This beam, 1,000 a year, presses one side of a transformer core's bottom yoke and carries half the weight of three 80 kg coils, at its middle and 244 mm either side; twice the weights must not make it yield. Measured from its middle, its inner face and the yoke's mid-height, M12 rods at ±320 mm and mid-height pull it inward with 2.9 kN each, a strap bracket under its middle with 3.1 kN; M10 coil rods at ±362 and lead supports at ±122 mm pass upright, 17 mm out. Blocks bear 25 mm below mid-height, where M12 foot bolts at ±244 mm, 20 mm out, each hang 915 N of core and need 27.5 mm of height for nuts and 25 mm disc springs; it hangs from tie plates on bosses at 0 and ±244 mm, with coils from 70 mm up, in mineral oil to 105 °C.

The beam needs a flat face toward the yoke and two level flanges for upright bolts, which is a channel. Mild steel S235 channel, 50 x 34 x 4 mm, is sawn to 750 mm, drilled in a jig, and painted after welding. That length leaves 13 mm beyond the coil rods' centres.

If only the outer tie plates hold it, the middle coil at twice its weight gives 785 N x 488 mm / 4 over 6,760 mm³, or 14 MPa. Sideways it is weaker: under 5.8 kN from the end rods alone it would bow 1.9 mm over 640 mm (I = 49,800 mm⁴), so it depends on the strap.

The 42 mm between the flanges takes the foot bolts' nuts. At 20 mm out, their disc springs clear the web by 3.5 mm. M12 holes are 14 mm, M10 holes 11 mm. A load test must prove the lower flange at the foot bolts.

The model, in CadQuery:

```python
"""Lower clamp."""

import cadquery as cq

PITCH = 244
M10_HOLE = 11
M12_HOLE = 14
CLAMP_L, CLAMP_H, CLAMP_W, CLAMP_T = 750, 50, 34, 4
GAUGE = 17  # from the back of the web to the line of flange holes
END_HOLE_X, MID_HOLE_X = 362, PITCH / 2  # for the buyer's coil rods and lead supports
TAG_D, TAG_HOLES = 6, [(314, -18), (327, -12)]
ROD_X = 320
BOLT_GAUGE = 20
SIDES = (-1, 1)


def pair(x, d, gauge=GAUGE):
    return [(side * x, -gauge, d) for side in SIDES]


END_HOLES = pair(END_HOLE_X, M10_HOLE)
LOWER_HOLES = {1: END_HOLES + pair(MID_HOLE_X, M10_HOLE) + [(x, y, TAG_D) for x, y in TAG_HOLES],
               -1: END_HOLES + pair(MID_HOLE_X, M10_HOLE) + pair(PITCH, M12_HOLE, BOLT_GAUGE)}

beam = (
    cq.Workplane("YZ")
    .polyline([
        (0, -CLAMP_H / 2),
        (0, CLAMP_H / 2),
        (-CLAMP_W, CLAMP_H / 2),
        (-CLAMP_W, CLAMP_H / 2 - CLAMP_T),
        (-CLAMP_T, CLAMP_H / 2 - CLAMP_T),
        (-CLAMP_T, -CLAMP_H / 2 + CLAMP_T),
        (-CLAMP_W, -CLAMP_H / 2 + CLAMP_T),
        (-CLAMP_W, -CLAMP_H / 2),
    ])
    .close()
    .extrude(CLAMP_L / 2, both=True)
)
beam = beam.cut(
    cq.Workplane("XZ")
    .pushPoints([(side * ROD_X, 0) for side in SIDES])
    .circle(M12_HOLE / 2)
    .extrude(CLAMP_T)
)
for flange, holes in LOWER_HOLES.items():
    for x, y, d in holes:
        beam = beam.cut(
            cq.Workplane("XY", origin=(x, y, flange * CLAMP_H / 2))
            .circle(d / 2)
            .extrude(-flange * CLAMP_T)
        )

result = beam
```
